On top of our cooker's lid arm stands the stirring motor, in steam and within reach of wet cloths. It needs a watertight cover. Heights count from the arm's top face, radii from the motor's axis.

The motor has a flange 60 square and 5 thick, and a body 57 across that ends at 57. Two plugs reach out to radius 37.5 between heights 36 and 44. Two cables, the thicker 4.5 mm, rise through the arm at radius 39 and turn inward above 22.

The arm's face is flat out to radius 65. It has four M4 threads at radius 58.5, on the diagonals. Round each is a stop 7 across and 0.8 high, which sets a 1 mm gasket.

The motor's case may reach 90 °C. Cooks will take hold of the cover to lift the lid, with up to 35 N. We build 3,000 a year.

PA6-GF30 stands a 90 °C motor beside it and a 35 N pull, and a moulding gives a closed dome with no seam above the gasket. The wall is 2.5 mm throughout, so it cools evenly.

The inside starts at radius 49.5 and narrows to 39 at the top. That leaves over 4 mm beside the cables at height 22, and the slope of about 10 degrees frees the part from its mould. The ceiling is 62.5 above the arm, 5.5 over the motor. A 13 mm inside radius rounds the crown, so a hand finds no edge.

The flange is 128 across, just inside the arm's flat. Its four 4.5 mm holes lie over the stops, so the screws clamp on metal and the gasket is squeezed by 0.2 and no more. The gate sits on the flange's edge, which keeps its mark off the sealing face.

The model, in CadQuery:

```python
"""Motor cover. Here z = 0 lies ARM_H (22 mm) below the arm's top face."""

import math
import cadquery as cq

ARM_H = 22
DOME_SCREW_R = 58.5
GASKET_T = 0.8
DOME_R, DOME_FLANGE, DOME_TOP, DOME_WALL = 52, 64, 87, 2.5

DOME_FOOT = ARM_H + GASKET_T

# Inner corners of the half section (radius, z), and the outer ones a wall away
foot_in = (DOME_R - DOME_WALL, DOME_FOOT)
top_in = (39, DOME_TOP - DOME_WALL)
lean = math.atan2(foot_in[0] - top_in[0], top_in[1] - foot_in[1])
shift = DOME_WALL * (1 / math.cos(lean) - math.tan(lean))
foot_out = (foot_in[0] + shift, DOME_FOOT + DOME_WALL)
top_out = (top_in[0] + shift, DOME_TOP)

cover = (
    cq.Workplane("XZ")
    .polyline([
        (DOME_FLANGE, DOME_FOOT),
        foot_in,
        top_in,
        (0, DOME_TOP - DOME_WALL),
        (0, DOME_TOP),
        top_out,
        foot_out,
        (DOME_FLANGE, DOME_FOOT + DOME_WALL),
    ])
    .close()
    .revolve(360, (0, 0, 0), (0, 1, 0))
)

# The inside of the crown is rounded first, so that the wall stays closed
for corner, radius in [
    (top_in, 13),
    (top_out, 13 + DOME_WALL),
    (foot_in, 3.5),
    (foot_out, 3.5 - DOME_WALL),
]:
    cover = (
        cover.edges("%CIRCLE")
        .filter(lambda e: abs(e.radius() - corner[0]) < 1e-3)
        .fillet(radius)
    )

screw_holes = (
    cq.Workplane("XY", origin=(0, 0, DOME_FOOT))
    .polarArray(DOME_SCREW_R, 45, 360, 4)
    .circle(4.5 / 2)
    .extrude(DOME_WALL)
)

result = cover.cut(screw_holes)
```
